Design the chassis floor of an indoor delivery robot, 2,000 a year. Datum: midway between the drive wheels, x across, y ahead; positions repeat at −x.

Loads: M6 post screws at (138,−100), (152,104) bring down 900 N together. Rocker brackets at (118,70), M5 on 18x22, push up 420 N each; caster brackets, M5 at (27,−175), (187,−175), 150 N each.

Keep clear: tyres 173x50 at x=180, brakes inboard to x=142; casters sweeping R59 at (107,−175) and (118,175), the latter shifting −9 to +3.5 along y; a 160x220 battery from below; 16 mm for drivers at (118,±18).

Threads: M5 for tray (94,±40), (94,±95), strap (0,±130), bumper (45,−240), (55,240), (197,±112); M4 clamp (108,−80.7); M3 light (66,−228). M4 screws pass at (8.5,−243), (31,238). Grommets, 6.5 mm: (0,−243) and, left only, (−22,−228).

The bumper's inner wall: 416x501, corners R89 behind, R111 ahead.

Nearly everything here is a hole in one plane, so the plate is a flat laser-cut blank with no bends or welds. It is 5 mm S355: M5 threads then have their own diameter in depth, and no nuts are needed underneath.

The openings leave a rail on each side of the battery, 71 mm wide beside the tyre. A rear post's 225 N rests between rocker and caster bracket. The rocker's share is 225 × 75 / 245 = 69 N, which at 159 mm makes 11 N m, or about 37 MPa in the rail.

The outline stays 0.5 mm inside the bumper. The battery has 0.75 mm all round and the casters 2 mm. The two leading caster openings are slots, 122 x 134.5 mm, because those casters rock. They leave only about 5 mm of rim at the plate's corners, so nothing is fixed there. Powder coating protects it, with the threads masked.

The model, in FreeCAD:

```python
"""Base plate. In the names below, front is the end at -y, which trails, and rear is the end at +y, which leads."""

import math

import FreeCAD as App
import Part
from FreeCAD import Vector

SIDES = (-1, 1)  # left, right
CLEAR = {3: 3.4, 4: 4.5, 5: 5.5, 6: 6.6, 8: 9}  # ISO 273
BUMPER_PLAN = (225, -267.5, 106, 267.5, 128)
BUMPER_WIDTH = 17
PLATE_T = 5
FRAME_POSTS = [(138, -100), (152, 104)]
BUMPER_TABS = [(45, -240), (55, 240), (197, -112), (197, 112)]
BATTERY, BATTERY_PLAY = (160, 220, 83), 0.75  # it drops out with its tray
TRAY_SCREWS = [(94, 40), (94, 95)]
STRAP_SCREW_Y = 130
CABLE_CLAMP = (99, -87)
CABLE_CLAMP_LUG = 11
CABLE_CLAMP_TURN = 35
WHEEL_R, WHEEL_WIDTH, TRACK = 86.5, 50, 360
BRAKE_LENGTH = 13
CARRIER_X = 118
CLAMP_Y = 18
ROCKER_Y = 70
FORK_HOLES = (18, 22)
CASTER = (107, 175)
CASTER_ROOM = 61
CASTER_SWAY = (-9, 3.5)
CASTER_FOOT = 80
CLIFF, CLIFF_AT = (27, 14, 19), (0, -243)
LIGHT_AT = (0, -228)
LIGHT_SCREW_X = 66
DOCK, DOCK_AT = (72, 22, 54), (0, 238)
PLATE_WAYS, PLATE_WAY_D = [CLIFF_AT, (-22, LIGHT_AT[1])], 6.5


def mirrored(*points):
    """Each point with its twin on the left, that one first."""
    return [(s * p[0], *p[1:]) for p in points for s in SIDES]


def grid(centre, dx, dy):
    return [(centre[0] + i * dx / 2, centre[1] + j * dy / 2) for j in SIDES for i in SIDES]


def polar(r, degrees):
    return Vector(r * math.cos(math.radians(degrees)), r * math.sin(math.radians(degrees)), 0)


def ring(centre, r, count=3, start=90):
    return [tuple(Vector(*centre, 0) + polar(r, start + k * 360 / count))[:2] for k in range(count)]


def pierce(d, points):
    """Round cutters as high as the plate."""
    return [Part.makeCylinder(d / 2, PLATE_T, Vector(x, y, 0)) for x, y in points]


def prism(edges):
    return Part.Face(Part.Wire(edges)).extrude(Vector(0, 0, PLATE_T))


def outline(plan, inset=0):
    """A plan as a level loop of four lines and four arcs."""
    half, front, rf, rear, rr = plan[0] - inset, plan[1] + inset, plan[2] - inset, plan[3] - inset, plan[4] - inset
    corners = [(half - rf, front + rf, rf, -90), (half - rr, rear - rr, rr, 0), (rr - half, rear - rr, rr, 90), (rf - half, front + rf, rf, 180)]
    arcs = [[Vector(x, y, 0) + polar(r, a + turn) for turn in (0, 45, 90)] for x, y, r, a in corners]
    edges = []
    for k in range(4):
        edges.append(Part.LineSegment(arcs[k - 1][2], arcs[k][0]).toShape())
        edges.append(Part.Arc(*arcs[k]).toShape())
    return edges


def rounded(width, length, r, points):
    """Rectangular cutters with round corners, centred on the points."""
    cutter = prism(outline((width / 2, -length / 2, r, length / 2, r)))
    return [cutter.translated(Vector(x, y, 0)) for x, y in points]


def slot(x, low, high, r):
    """A cutter with round ends, whose centres are at low and high in y."""
    a, b = Vector(x + r, low, 0), Vector(x + r, high, 0)
    c, d = Vector(x - r, high, 0), Vector(x - r, low, 0)
    return prism([
        Part.LineSegment(a, b).toShape(),
        Part.Arc(b, Vector(x, high + r, 0), c).toShape(),
        Part.LineSegment(c, d).toShape(),
        Part.Arc(d, Vector(x, low - r, 0), a).toShape(),
    ])


def feet(size, at=(0, 0)):
    """The two screws of a bought box: at opposite corners, or in line if it is narrow."""
    return [(at[0] + s * (size[0] / 2 - 5), at[1] + s * (size[1] / 2 - 5) * (size[1] > 25)) for s in SIDES]


def fourfold(spot):
    return grid((0, 0), 2 * spot[0], 2 * spot[1])


POST_SPOTS = mirrored(*FRAME_POSTS)
FRONT_CASTERS, REAR_CASTERS = mirrored((CASTER[0], -CASTER[1])), mirrored((CARRIER_X, CASTER[1]))
ROCKERS = mirrored((CARRIER_X, ROCKER_Y))
BRACKET_SPOTS = [(x + s * CASTER_FOOT, y) for x, y in FRONT_CASTERS for s in SIDES]
FORK_SPOTS = [p for spot in ROCKERS for p in grid(spot, *FORK_HOLES)]
AXLE_SPOTS = [(x, s * CLAMP_Y) for x, _ in ROCKERS for s in SIDES]
STRAP_SPOTS = [(0, s * STRAP_SCREW_Y) for s in SIDES]
TRAY_SPOTS = [p for spot in TRAY_SCREWS for p in fourfold(spot)]
CABLE_CLAMP_SPOTS = mirrored(*ring(CABLE_CLAMP, CABLE_CLAMP_LUG, 1, CABLE_CLAMP_TURN))
LIGHT_SPOTS = mirrored((LIGHT_SCREW_X, LIGHT_AT[1]))

plate = prism(outline(BUMPER_PLAN, BUMPER_WIDTH + 0.5))

cutters = rounded(100, 2 * WHEEL_R + 5, 8, mirrored((TRACK / 2 + 22, 0)))
cutters += rounded(WHEEL_WIDTH + 2 * BRAKE_LENGTH + 6, 68, 6, mirrored((TRACK / 2, 0)))  # the brakes dip in here
cutters += pierce(16, AXLE_SPOTS)  # a driver reaches the axle screws
cutters += rounded(BATTERY[0] + 2 * BATTERY_PLAY, BATTERY[1] + 2 * BATTERY_PLAY, 8, [(0, 0)])
cutters += pierce(2 * CASTER_ROOM, FRONT_CASTERS)
cutters += [slot(x, y + CASTER_SWAY[0], y + CASTER_SWAY[1], CASTER_ROOM) for x, y in REAR_CASTERS]
cutters += pierce(CLEAR[6], POST_SPOTS)
cutters += pierce(5, BRACKET_SPOTS + FORK_SPOTS + STRAP_SPOTS + TRAY_SPOTS + mirrored(*BUMPER_TABS))
cutters += pierce(4, CABLE_CLAMP_SPOTS)
cutters += pierce(3, LIGHT_SPOTS)
cutters += pierce(CLEAR[4], feet(CLIFF, CLIFF_AT) + feet(DOCK, DOCK_AT))
cutters += pierce(PLATE_WAY_D, PLATE_WAYS)

result = plate.cut(cutters)
Part.show(result)
```
